- Sets the thigh length of an exoskeleton's left leg, from 370 to 490 mm in 5 mm steps, by sliding in the thigh frame. It carries the knee at its lower end.
- Datum: knee axis, Y up; Z outboard.
- Frame channel: 38.1 mm wide, Z 2 to 10. Two shoulder screws, shoulder 7 × 4 mm and head 11 × 2.7 mm, stand in it 211 and 229 mm below the hip axis and must end the travel. A lock screw with a 3.5 × 2.5 mm dog enters from the front, 238 mm below the hip.
- Knee shaft flange on Z 10: spigot 20 × 3, six M5 threads on a 30 mm circle, the first 52° below forward, and two 6 mm dowels, 4.5 proud, at 38° and 218°.
- A stop block is screwed on by M4 at X ±8, Y 51.
- A 5 mm cable runs inside, from Y 40 to 131, under a glued lid, 30 mm wide and 1 mm thick, that spans Y 63 to 114.
- Knee torque 230 N·m; little sideways flex. 50 a year.

The channel allows barely 8 mm of thickness, and sideways flex depends on thickness and modulus. Steel is three times as stiff as aluminium, so the link is milled from 42CrMo4, 7.8 mm thick and 38 mm wide.

At the longest setting the slotted part carries the full 230 N·m. Less slot and lock hole, the section keeps about 1,570 mm³, so it sees 147 MPa, far below the yield.

The guide slot is 7.4 mm wide, with a 12 mm recess from the wearer's side for the screw heads. Its ends meet the shoulders at 370 and 490 mm. In the front edge are 25 lock holes, 3.6 mm across and 3.2 mm deep, at 5 mm pitch.

The knee end is a 74 mm disc, flared into the bar with 30 mm radii. It takes spigot and dowels from outboard, and the M5 screws are countersunk from inboard.

The cable's duct is 6.5 mm wide and leaves a 1.5 mm floor. It lies on the centre line, where bending in the knee's plane is least, and a shallow recess takes the lid.

CAD program (CadQuery, mm):

```python
"""Thigh link left.

The origin is on the knee axis, with X forward and Y up. The link is drawn with Z outboard, as for the right leg, and mirrored at the end:
the finished left link lies at Z -2.2 to -10, and its outboard side faces -Z.
"""

import math
import cadquery as cq

THIGH_RANGE = (370, 490)
CLEARANCE = {2.5: 2.9, 3: 3.4, 4: 4.5, 5: 5.5, 6: 6.6, 8: 9, 10: 11}
COUNTERSINK = 2.24  # head of ISO 10642, in diameters
LEAD_IN = 0.5
SLIDE_FIT = 0.05
LOCATING_FIT = 0.02
LINK_Z0 = 2.2
LINK_Z1 = 10
THIGH_LINK_W = 38
GUIDE_Y = (-211, -229)
GUIDE_SLOT = 7.4
GUIDE_RECESS = 12
GUIDE_SHOULDER = (7, 4)
LOCK_Y = -238
INDEX_STEP, INDEX_HOLE = 5, (3.6, 3.2)
LINK_OVERRUN = 10  # link beyond its upper guide screw at the longest setting
PIVOT_PCD, PIVOT_SCREWS, SPIGOT_D, SPIGOT_L = 30, 6, 20, 3
PIVOT_DOWEL = (6, 14)
PIVOT_DOWEL_HOLE = 5.2
KNEE_CRANK = -52
KNEE_DISC_R = 37
KNEE_FLARE_R = 30
KNEE_STOP_SCREWS = [(-8, 51), (8, 51)]
DUCT_W, DUCT_Z0, DUCT_Y = 6.5, 3.7, (40, 131)
LID_W, LID_T, LID_Y = 30, 1, (63, 114)

LINK_MID_Z, GUIDE_SEAT_Z = (LINK_Z0 + LINK_Z1) / 2, LINK_Z1 - GUIDE_SHOULDER[1]


def layer(z):
    return cq.Workplane("XY", origin=(0, 0, z))


def slot(z, y0, y1, width, height):
    """An upright slot on the centre line, between end centres y0 and y1."""
    return layer(z).center(0, (y0 + y1) / 2).slot2D(y1 - y0 + width, width, 90).extrude(height)


def length_slide(lengths, width):
    """The stepped slot of a sliding link, whose ends stop the guide screws, and the index holes in its front edge."""
    play = (GUIDE_SLOT - GUIDE_SHOULDER[0]) / 2
    ends = lengths[0] + GUIDE_Y[1] + play, lengths[1] + GUIDE_Y[0] - play
    index = [(length + LOCK_Y, LINK_MID_Z) for length in range(lengths[0], lengths[1] + 1, INDEX_STEP)]
    holes = (
        cq.Workplane("YZ", origin=(width / 2, 0, 0))
        .pushPoints(index)
        .circle(INDEX_HOLE[0] / 2)
        .extrude(-INDEX_HOLE[1])
    )
    return (
        slot(LINK_Z0, *ends, GUIDE_SLOT, LINK_Z1 - LINK_Z0)
        .union(slot(LINK_Z0, *ends, GUIDE_RECESS, GUIDE_SEAT_Z + SLIDE_FIT - LINK_Z0))
        .union(holes)
    )


def pivot_holes(link, crank_angle, inner_z):
    """The register, dowel holes and screw holes by which a disc takes the pivot shaft."""
    r, bottom = SPIGOT_D / 2, LINK_Z1 - SPIGOT_L - 1
    register = (
        cq.Workplane("XZ")
        .polyline([(0, LINK_Z1), (r + LEAD_IN, LINK_Z1), (r, LINK_Z1 - LEAD_IN), (r, bottom), (0, bottom)])
        .close()
        .revolve(360, (0, 0, 0), (0, 1, 0))
    )
    # the screws enter from the inner side, where angles run the other way
    inner = cq.Workplane(cq.Plane(origin=(0, 0, inner_z), xDir=(1, 0, 0), normal=(0, 0, -1)))
    return (
        link.cut(register)
        .copyWorkplane(layer(LINK_Z1))
        .polarArray(PIVOT_PCD / 2, 90 + crank_angle, 360, 2)
        .hole(PIVOT_DOWEL[0] + LOCATING_FIT, PIVOT_DOWEL_HOLE)
        .copyWorkplane(inner)
        .polarArray(PIVOT_PCD / 2, -crank_angle, 360, PIVOT_SCREWS)
        .cskHole(CLEARANCE[5], COUNTERSINK * 5, 90)
    )


def make_thigh_link_right():
    half, top = THIGH_LINK_W / 2, THIGH_RANGE[1] + GUIDE_Y[0] + LINK_OVERRUN

    # the flares touch the straight edges at flare_y and the disc at (disc_x, disc_y)
    reach = KNEE_DISC_R + KNEE_FLARE_R
    flare_y = math.sqrt(reach**2 - (half + KNEE_FLARE_R) ** 2)
    disc_x = (half + KNEE_FLARE_R) * KNEE_DISC_R / reach
    disc_y = flare_y * KNEE_DISC_R / reach
    link = (
        layer(LINK_Z0)
        .moveTo(-half, top)
        .lineTo(half, top)
        .lineTo(half, flare_y)
        .tangentArcPoint((disc_x, disc_y), relative=False)
        .threePointArc((0, -KNEE_DISC_R), (-disc_x, disc_y))
        .tangentArcPoint((-half, flare_y), relative=False)
        .close()
        .extrude(LINK_Z1 - LINK_Z0)
        .edges("|Z and >Y")
        .fillet(4)
    )

    lid = (
        layer(LINK_Z1 - LID_T - 0.1)
        .center(0, (LID_Y[0] + LID_Y[1]) / 2)
        .rect(LID_W + 0.6, LID_Y[1] - LID_Y[0] + 0.6)
        .extrude(LINK_Z1)
        .edges("|Z")
        .fillet(4.3)
    )
    link = (
        link.cut(length_slide(THIGH_RANGE, THIGH_LINK_W))
        .cut(slot(DUCT_Z0, *DUCT_Y, DUCT_W, LINK_Z1))
        .cut(lid)
    )
    link = pivot_holes(link, KNEE_CRANK, LINK_Z0)
    return link.copyWorkplane(layer(LINK_Z1)).pushPoints(KNEE_STOP_SCREWS).hole(4)


piece = make_thigh_link_right()

result = piece.mirror("XY")
```
